- Main deck of a 110 kg diving vehicle, for sea water; 30 a year.
- Datum: centreline, y aft, underside z 0. Room: x ±275, y ±520; the camera needs |x| < 50 ahead of y −260.
- Side frames (x ±275, z 12.5): M6 at y −410 and −270 to 450 every 120; Ø8 dowels at y −330, 390.
- Passing through: thruster's water stream Ø180 at (0,20), 52-wide yoke from y −87, its 100-wide lug and mount from y 121 to 142; 10 x 96 frames at y −115, 147; box Ø220 at (0,312); plugs at (±228,−314).
- Tilt pod Ø60: x 76–252, y −367, z 39; far bracket x −88 to −76, 44 wide.
- M6, often removed: (±82,−406/−328), (±157,−406/−328), box on r121 at 45°.
- M6, other units above: (148,−88/−44), (±180,422), (±68,114/182).
- M6, pillars below: (±21,440/476), (±150,−20/120); 64 x 40 groups at (±157,−268) toed in 35°, (±183,312) toed out.
- M8: (±14,−132.5/164.5), (±165,−190/160), (±195,−457). The last two hold lamp posts below, each with a Ø4 dowel that stands 8 into the underside, 8.25 from the screw toward +x.
- Hoist: 1.6 kN along y at (±68,114/182).

The deck has to join many units without costing buoyancy. I rout it from 25 mm polypropylene sheet, which is lighter than water and needs no mould at 30 a year.

An M6 thread cut in polypropylene creeps, so there is none. The side frames' screws run into steel barrel nuts pressed in 18 mm from each edge. The units that are often removed get self-tapping steel inserts in 9 mm holes. All the other screws pass right through, most with countersunk heads that lie flush.

The thruster's opening is keyed: a Ø184 circle with a 58 mm slot, so the 52 mm yoke passes with 3 mm on either side. The tilt pod reaches down to z 9. It lies in a 57 mm window, and its end in a pocket 18 mm deep, which leaves 2 mm under the pod and 7 mm of sheet. The outer top edge is rounded to 8 mm. Edge holes and dowel holes are drilled in a jig.

The part in CadQuery (millimetres):

```python
"""Upper deck, at its height in the vehicle: the underside, z 0 in the brief, lies at z = 445 here."""

import math
import cadquery as cq

CLEAR = {2.5: 2.7, 3: 3.4, 4: 4.5, 5: 5.5, 6: 6.6, 8: 9, 10: 10.5}
SUNK_HEAD = {3: (6.72, 2), 4: (8.96, 2.5), 5: (11.2, 3), 6: (13.44, 4), 8: (17.92, 5)}  # ISO 10642: head, key
POINT = 0.3  # a 118 degree drill's point, per diameter
PRESS = 0.1  # what a pressed piece is over its bore
INSERT_HOLE = 9
SIDES = (1, -1)  # port, starboard
WIDTH = 600
PLATE, EDGE_R = 25, 8
INNER = WIDTH / 2 - PLATE
DECK_Z = 445
DECK_TOP = DECK_Z + PLATE
HULL_BOW, HULL_STERN, NOTCH_X, NOTCH_Y = -500, 503, 56, -238
HULL_PLAN = [(NOTCH_X, NOTCH_Y, 40), (NOTCH_X, HULL_BOW, 80), (INNER, HULL_BOW, 30), (INNER, HULL_STERN, 40)]
BELLY_Z = 330
WELL_Y = 20
THROAT_R = 90
TILT_Y = -367
FASTENERS = [(s * x, y) for x, y in ((157, TILT_Y), (180, 422)) for s in SIDES]
SONAR_AT = (148, -66)
POD_R = 30
DOME = 24
THRUSTER_X, THRUSTER_YS, THRUSTER_ANGLE = 170, (-250, 330), 35
DUCT_R = 108
DUCT_L = 100
DUCT_DOWEL = (4, 16)
YOKE_TOP = 112
MOUNT_T = 10
MOUNT_W = 100
MOUNT_BOLTS = [(x, z) for x in (32, -32) for z in (-8, -48)]
THRUSTER_Z = BELLY_Z - MOUNT_T - YOKE_TOP
CORE_T = 10
CORE_YS = (-115, WELL_Y + YOKE_TOP + MOUNT_T + 5)
TONGUE_X = 48
CLEAT = 25
CLEAT_SCREW_X = 14
EYE_Y = CORE_YS[1] + (CORE_T + CLEAT) / 2
KNEE_X = 62
KNEE_T = 12
KNEE_SCREW_YS = (114, 182)
DECK_SCREW_YS = [-410, *(120 * k - 270 for k in range(7))]  # the first stands ahead of the tilt pod
BARREL_D, BARREL_L, BARREL_X, EDGE_HOLE = 10, 20, INNER - 18, 33
SIDE_DOWEL_YS, SIDE_DOWEL, SIDE_DOWEL_IN = (-330, 390), (8, 40), 22  # a side frame hangs on two dowels while it is screwed on
FOAM_BOLTS = [(165, -190), (165, 160)]
LAMP_AT = (195, -457)
LAMP_POST_RS = (12, 22, 33)
LAMP_DOWEL, LAMP_DOWEL_X = DUCT_DOWEL, (LAMP_POST_RS[0] + CLEAR[8] / 2) / 2  # one in each end of a post keeps the lamp's aim when cold and depth slacken its screw
LAMP_LEAD_AT, LAMP_LEAD_HOLE = (228, -314), 42  # passes a plug
GRIP_Y = 458
GRIP_SCREWS = [(x, y) for y in (-18, 18) for x in (21, -21)]
CLIP_AT = [(s * 150, y) for y in (-20, 120) for s in SIDES]
SONAR_SCREW = 22
BOX_Y = 312
BOX_R = 110
BOX_MOUNT_R = 121
BRACKET_X = 76
BRACKET_T = 12
BRACKET_SCREW = 39
TUBE_Z, TUBE_L = 16, 136
POD_WINDOW, POD_POCKET = (145, 2 * POD_R - 3), 18  # the pod lies in a window of the deck, and its cap in a pocket so deep


def polar(r, angle, centre=(0, 0)):
    return centre[0] + r * math.cos(math.radians(angle)), centre[1] + r * math.sin(math.radians(angle))


def mirrored(points):
    return [(s * x, y) for x, y in points for s in SIDES]


def circle_of(r, angles, centre=(0, 0)):
    return [polar(r, angle, centre) for angle in angles]


CORNERS = (45, 135, 225, 315)


def level_thruster(side, y, toe):
    way = cq.Vector(*polar(1, side * toe * THRUSTER_ANGLE - 90), 0)
    origin = cq.Vector(side * THRUSTER_X, y, THRUSTER_Z) + way * (DUCT_L / 2)
    return cq.Plane(origin, cq.Vector(0, 0, 1).cross(way), way)


THRUSTERS = {
    "port front": level_thruster(1, THRUSTER_YS[0], -1),
    "starboard front": level_thruster(-1, THRUSTER_YS[0], -1),
    "port rear": level_thruster(1, THRUSTER_YS[1], 1),
    "starboard rear": level_thruster(-1, THRUSTER_YS[1], 1),
}
THRUSTER_PILLARS = [at.toWorldCoords((x, 0, z)).toTuple()[:2] for at in THRUSTERS.values() for x, z in MOUNT_BOLTS]
HULL_PILLARS = [(x, GRIP_Y + y) for x, y in GRIP_SCREWS] + CLIP_AT
SONAR_SCREWS = circle_of(SONAR_SCREW, (90, 270), SONAR_AT)

CLEAT_YS = (CORE_YS[0] - (CORE_T + CLEAT) / 2, EYE_Y)
CLEAT_SCREWS = mirrored([(CLEAT_SCREW_X, y) for y in CLEAT_YS])
KNEE_SCREWS = mirrored([(KNEE_X + KNEE_T / 2, y) for y in KNEE_SCREW_YS])
BOX_MOUNTS = circle_of(BOX_MOUNT_R, CORNERS, (0, BOX_Y))
BRACKET_SCREWS = mirrored([(BRACKET_X + BRACKET_T / 2, TILT_Y + s * BRACKET_SCREW) for s in SIDES])
BRIDGE_SCREWS = mirrored([(FASTENERS[0][0], TILT_Y + s * BRACKET_SCREW) for s in SIDES])
INSERTS = BOX_MOUNTS + BRACKET_SCREWS + BRIDGE_SCREWS  # junction box and tilt unit come off from above

slot_w, tool_r = 2 * TONGUE_X + 20, 4.5


def window(w, h, x, y, r=tool_r, depth=PLATE):
    """A rounded rectangle about (x, y), from the deck's top down."""
    return cq.Workplane("XY", origin=(x, y, DECK_TOP)).rect(w, h).extrude(-depth).edges("|Z").fillet(r)


def blind_holes(body, plane, points, d, depth):
    """Drills pointed holes into the plane's back."""
    drill = (
        cq.Workplane("XZ")
        .polyline([(0, 0), (d / 2, 0), (d / 2, -depth), (0, -depth - POINT * d)])
        .close()
        .revolve(360, (0, 0, 0), (0, 1, 0))
        .val()
    )
    return body.copyWorkplane(cq.Workplane(plane)).pushPoints(points).cutEach(lambda loc: drill.moved(loc), True)


def from_below(points):
    """Points of the deck as they lie on the underside's workplane, whose y axis runs forward."""
    return [(x, -y) for x, y in points]


# The plate
port = [(x, y) for x, y, _ in HULL_PLAN]
deck = (
    cq.Workplane("XY", origin=(0, 0, DECK_Z))
    .polyline(port + [(-x, y) for x, y in reversed(port)])
    .close()
    .extrude(PLATE)
)
for x, y, r in HULL_PLAN:
    deck = (
        deck.edges("|Z")
        .filter(lambda e: abs(abs(e.Center().x) - x) < 1 and abs(e.Center().y - y) < 1)
        .fillet(r)
    )
deck = deck.faces(">Z").edges().fillet(EDGE_R)

# Openings
top = cq.Workplane("XY", origin=(0, 0, DECK_TOP))
deck = (
    deck
    # the well, keyed for the vertical thruster's yoke
    .cut(top.center(0, WELL_Y).circle(THROAT_R + 2).extrude(-PLATE))
    .cut(window(58, 2 * DUCT_R + 4, 0, WELL_Y))
    .cut(window(slot_w, 38, 0, CORE_YS[1] + CORE_T / 2 - 38 / 2))
    # a key's way from the well to the yoke's screws
    .cut(window(MOUNT_W + 4, DUCT_R, 0, CORE_YS[1] + CORE_T / 2 - DUCT_R / 2))
    .cut(top.center(0, CORE_YS[0]).slot2D(slot_w, CORE_T + 0.4).extrude(-PLATE))
    .cut(top.center(0, BOX_Y).circle(BOX_R + 0.5).extrude(-PLATE))
    .cut(window(*POD_WINDOW, BRACKET_X - 2 + POD_WINDOW[0] / 2, TILT_Y))
    .cut(window(BRACKET_T + 8, POD_WINDOW[1], 2 - BRACKET_X - (BRACKET_T + 8) / 2, TILT_Y))
    .cut(top.pushPoints(mirrored([LAMP_LEAD_AT])).circle(LAMP_LEAD_HOLE / 2).extrude(-PLATE))
    .cut(window(2 * DOME, POD_WINDOW[1], BRACKET_X + TUBE_Z + TUBE_L + 2, TILT_Y, EDGE_R, POD_POCKET))
)

# A barrel nut is pressed down to its seat's floor, where its thread meets the screw; the hole below drains it, and takes a punch.
deck = (
    deck.copyWorkplane(top)
    .pushPoints(mirrored([(BARREL_X, y) for y in DECK_SCREW_YS]))
    .cboreHole(CLEAR[6], BARREL_D - PRESS, (PLATE + BARREL_L) / 2)
)

# The holes that lead a side frame's screws to their barrel nuts, and those of its dowels
for s in SIDES:
    side = cq.Plane(origin=(s * INNER, 0, DECK_Z + PLATE / 2), xDir=(0, 1, 0), normal=(s, 0, 0))
    deck = blind_holes(deck, side, [(y, 0) for y in DECK_SCREW_YS], CLEAR[6], EDGE_HOLE)
    deck = blind_holes(deck, side, [(y, 0) for y in SIDE_DOWEL_YS], SIDE_DOWEL[0] - PRESS, SIDE_DOWEL_IN)

# Holes from above
deck = (
    deck.copyWorkplane(top)
    .pushPoints(THRUSTER_PILLARS + HULL_PILLARS)
    .cskHole(CLEAR[6], SUNK_HEAD[6][0], 90)
)
deck = deck.copyWorkplane(top).pushPoints(mirrored([LAMP_AT])).hole(CLEAR[8])
deck = deck.copyWorkplane(top).pushPoints(INSERTS).hole(INSERT_HOLE)

# Holes from below
underside = cq.Plane(origin=(0, 0, DECK_Z), xDir=(1, 0, 0), normal=(0, 0, -1))
deck = (
    deck.copyWorkplane(cq.Workplane(underside))
    .pushPoints(from_below(SONAR_SCREWS + FASTENERS[2:] + KNEE_SCREWS))
    .cskHole(CLEAR[6], SUNK_HEAD[6][0], 90)
)
deck = (
    deck.copyWorkplane(cq.Workplane(underside))
    .pushPoints(from_below(CLEAT_SCREWS + mirrored(FOAM_BOLTS)))
    .cskHole(CLEAR[8], SUNK_HEAD[8][0], 90)
)
lamp_dowels = [(x + LAMP_DOWEL_X, y) for x, y in mirrored([LAMP_AT])]
deck = blind_holes(deck, underside, from_below(lamp_dowels), LAMP_DOWEL[0] + 0.1, LAMP_DOWEL[1] / 2 + 1)

result = deck
```
